On the right side of a drone's body, a 3 mm steel pin steadies the root of the rotor arm's skins, and this part holds the pin between a 2 mm laminate side plate and the ASA shell. Taking the nose as datum, the pin leaves the plate's outer face 41.5 mm right of the mid-plane, 197.4 mm aft and 20.6 mm below the seam, and points outward, 12.5 degrees forward and 4 degrees up; the shell's inner face is 12 mm further out. A clamp elsewhere takes the rotor's twist of up to 2.2 N m, but if it slipped, the pin, 62 mm behind the arm's spar, would see 35 N up or down, about 22 mm outside the plate. Build rate: 100 a year.

A 3 mm pin in a 2 mm plate and a thin shell would bear on two edges. The block fills the gap between them, so the pin is held over about 12 mm more. The 35 N acts about 16 mm beyond the middle of that length, so the pressure peaks at 35 / (3 x 12) + 6 x 35 x 16 / (3 x 12²) = 9 MPa even without the plate's help, which printed ASA can take.

It is printed in ASA, because its outer end must follow the shell's double curve and the hole runs askew to every face. The flat inner end is glued to the plate, and the curved end to the shell with a 0.15 mm glue line.

In side view the block is 16 x 12 mm with 3 mm corners, which leaves about 4 mm or more round the hole. The hole is 3.2 mm, so the pin slides in with glue.

The model, in FreeCAD:

```python
"""Right pin block."""

import math

import FreeCAD as App
import Part
from FreeCAD import Vector

BOND = 0.15
PITCH = 10.5  # nose up, on the ground
BODY_LENGTH = 664
SHELL_WALL = 1.4
LINING = -SHELL_WALL - BOND  # where frames and blocks meet the shell
DRAFT = 1.5
HULL = (  # y, half width, height, depth, fullness
    (0, 0, 0, 0, 2.1), (10, 13, 13, 16, 2.1), (40, 28, 29, 30, 2.2), (90, 43, 50, 44, 2.35), (150, 54, 68, 54, 2.45),
    (210, 58, 73, 53, 2.45), (270, 56, 68, 46, 2.5), (330, 49, 55, 38, 2.5), (365, 43, 46, 33, 2.45), (400, 37, 41, 28, 2.4),
    (450, 29, 36, 22, 2.3), (520, 21, 29, 19, 2.2), (590, 18, 22, 18, 2.1), (BODY_LENGTH, 17.3, 17.3, 17.3, 2))
PLATE = 2
LONGERON_X = 40.5
ARM_AT, ARM_INCIDENCE, ARM_DIHEDRAL = (0, 144, -12), 21, 1.8
ARM_SWEEP = 13
ARM_PIN_AT = (26.5, 62)
ARM_PIN_D = 3
PIN_BLOCK = 16
ARM_PLANE = App.Placement(
    Vector(*ARM_AT),
    App.Rotation(Vector(1, 0, 0), PITCH - ARM_INCIDENCE) * App.Rotation(Vector(0, 1, 0), -ARM_DIHEDRAL))
ARM_SPAR_LINE = App.Placement(Vector(0, 0, 0), App.Rotation(Vector(0, 0, 1), -ARM_SWEEP))
ALONG_X = App.Rotation(Vector(0, 1, 0), 90)


def faired(rows, s, stretch=float):
    """The row at s, on curves that pass through the given rows and never overshoot them."""
    keys = [stretch(r[0]) for r in rows]
    k = min(max(sum(key <= stretch(s) for key in keys) - 1, 0), len(rows) - 2)
    h = keys[k + 1] - keys[k]
    t, out = (stretch(s) - keys[k]) / h, []
    for c in range(1, len(rows[0])):
        before, rate, after = [(rows[i + 1][c] - rows[i][c]) / (keys[i + 1] - keys[i]) for i in (max(k - 1, 0), k, min(k + 1, len(rows) - 2))]
        p, q = [2 * a * rate / (a + rate) if a * rate > 0 else 0 for a in (before, after)]
        if 0 <= t <= 1:
            out.append((1 + 2 * t) * (1 - t) ** 2 * rows[k][c] + t * (1 - t) ** 2 * h * p + t * t * (3 - 2 * t) * rows[k + 1][c] + t * t * (t - 1) * h * q)
        else:
            out.append(rows[k][c] + rate * h * t)
    return out


def steps(first, last, count):
    return [first + (last - first) * k / count for k in range(count + 1)]


def ring(points):
    curve = Part.BSplineCurve()
    curve.interpolate(Points=points, PeriodicFlag=True, Parameters=[float(k) for k in range(len(points) + 1)])
    return Part.Wire([curve.toShape()])


def rounded(angle, fullness):
    """A point of the unit section: fullness 2 is a circle, more is squarer."""
    c, s = math.cos(angle), math.sin(angle)
    r = (abs(c) ** fullness + abs(s) ** fullness) ** (-1 / fullness)
    return r * c, r * s


def hull_skin(y, angle):
    """The body's outer face at y, in the direction angle from +x."""
    half, height, depth, fullness = faired(HULL, y, math.sqrt)
    c, s = rounded(angle, fullness)
    z = s * (height if s > 0 else depth)
    lean = math.tan(math.radians(DRAFT)) * abs(z)
    return Vector(c * (half - lean), y + lean * max(0, 1 - y / HULL[2][0]) ** 2, z)


def hull_normal(y, angle, d=0.001):
    normal = (hull_skin(y * (1 + d), angle) - hull_skin(y * (1 - d), angle)).cross(hull_skin(y, angle + d) - hull_skin(y, angle - d))
    normal.normalize()
    return normal


def hull_point(y, angle, offset=0.0):
    return hull_skin(y, angle) + hull_normal(y, angle) * offset


def hull_ring(y, offset):
    """x and z of points round the body at y."""
    points = [hull_point(2 * y - hull_point(y, a, offset).y, a, offset) for a in steps(-math.pi / 2, 1.5 * math.pi, 32)[:-1]]
    return [(p.x, p.z) for p in points]


def hull(offset, start, end):
    """A length of the body as a solid."""
    sections = steps(start, end, min(max(3, round((end - start) / 20)), 7))
    return Part.makeLoft([ring([Vector(x, y, z) for x, z in hull_ring(y, offset)]) for y in sections], True)


def rod(place, d, start, end):
    """A cylinder along a place's z."""
    cylinder = Part.makeCylinder(d / 2, end - start)
    cylinder.Placement = place * App.Placement(Vector(0, 0, start), App.Rotation())
    return cylinder


ARM_PIN = ARM_PLANE * ARM_SPAR_LINE * App.Placement(Vector(*ARM_PIN_AT, 0), ALONG_X)


def make_left_pin_block():
    at = ARM_PIN.multVec(Vector(0, 0, 8))
    width, height = PIN_BLOCK, PIN_BLOCK - 4
    block = Part.makeBox(20, width, height, Vector(LONGERON_X + PLATE / 2, at.y - width / 2, at.z - height / 2))
    along_x = [e for e in block.Edges if e.BoundBox.XLength > 10]
    block = block.makeFillet(3, along_x)
    block = block.common(hull(LINING, at.y - PIN_BLOCK, at.y + PIN_BLOCK))
    return block.cut(rod(ARM_PIN, ARM_PIN_D + 0.2, -4, 30))


left = make_left_pin_block()

result = left.mirror(Vector(0, 0, 0), Vector(1, 0, 0))
Part.show(result)
```
